Two of these close the top and bottom of a steel breaker box that plugs into a cabinet bay; the upper one is turned over. Measure from the pan's outer face, the box's centreline and the bay's rear plane.
- Side walls: inner faces 176 mm either side of centre, full depth for the first 25 mm of height. The joint is permanent.
- Back plate: its front face is 4 mm ahead of the rear plane. It must first seat on the walls, then meet the pan within 0.3 mm of forward travel.
- Plugging in pushes that plate forward with 360 N, applied 241 mm up the 368 mm high box.
- The lower pan rests in the cabinet and carries at most 15 kg. The upper pan's front is the handhold for pulling the box out.
- The closed door's edge is 169 mm ahead of the rear plane.
- Indoors. 6,000 a year.

The pan is a tray of 1.5 mm DC01 with three bends: two side laps and a front lip. Laser and brake suit 6,000 a year, and paint follows welding. It is symmetrical about its centreline, so one blank serves both ends.

The 16 mm laps leave about 13 mm of flat beyond the bend for spot welds. The 14 mm lip stiffens the front edge and gives the fingers something to pull on. Reliefs of 4 mm at the front corners keep the bends from running into each other.

The rear has no flange. Its straight edge stops 0.2 mm ahead of the back plate, so the plate seats on the walls first and then leans on the pan. The upper pan takes the larger share, 360 x 241 / 368 = 236 N. Over an edge 346 mm long and 0.9 mm wide between its broken corners, that is under 1 MPa.

Cut edges are broken 0.3 mm, as hands hold them.

The part in FreeCAD (millimetres):

```python
"""End pan."""

import FreeCAD as App
import Part
from FreeCAD import Vector

T = 1.5
EDGE_BREAK = 0.3  # on the cut edges of box and door
BOX_W = 355
BOX_D = 168
LIP = 14
LAP = 16
BACK_T = 2.5
BACK_Y = -T - BACK_T


def slab(x0, x1, y0, y1, z0, z1):
    return Part.makeBox(abs(x1 - x0), abs(y1 - y0), abs(z1 - z0),
                        Vector(min(x0, x1), min(y0, y1), min(z0, z1)))


def end_pan():
    half = BOX_W / 2 - T
    shells = []
    for depth in (0, T):
        shell = slab(depth - half, half - depth, depth - BOX_D, BACK_Y - 0.2, depth, LAP)
        # the bottom edges at the front and the two sides
        bends = [e for e in shell.Edges
                 if abs(e.CenterOfMass.z - depth) < 0.001 and e.CenterOfMass.y < BACK_Y - 1]
        shells.append(shell.makeFillet(2 * T - depth, bends))
    pan = shells[0].cut(shells[1])
    for s in (-1, 1):
        pan = pan.cut(slab(s * (half - 4), s * half, -BOX_D, 4 - BOX_D, 0, LAP))
    pan = pan.cut(slab(-half, half, -BOX_D, T - BOX_D, LIP, LAP))
    pan = pan.fuse(slab(0.3 - half, half - 0.3, -BOX_D, T - BOX_D, 4, LIP))
    return pan.removeSplitter().Solids[0]


sheet = end_pan()


def is_corner(edge):
    """An edge straight through the sheet's thickness."""
    return abs(edge.Length - T) < 0.001


cuts = [face for face in sheet.Faces if any(is_corner(edge) for edge in face.Edges)]
rims = [edge for face in cuts for edge in face.Edges if not is_corner(edge)]

result = sheet.makeChamfer(EDGE_BREAK, rims)
Part.show(result)
```
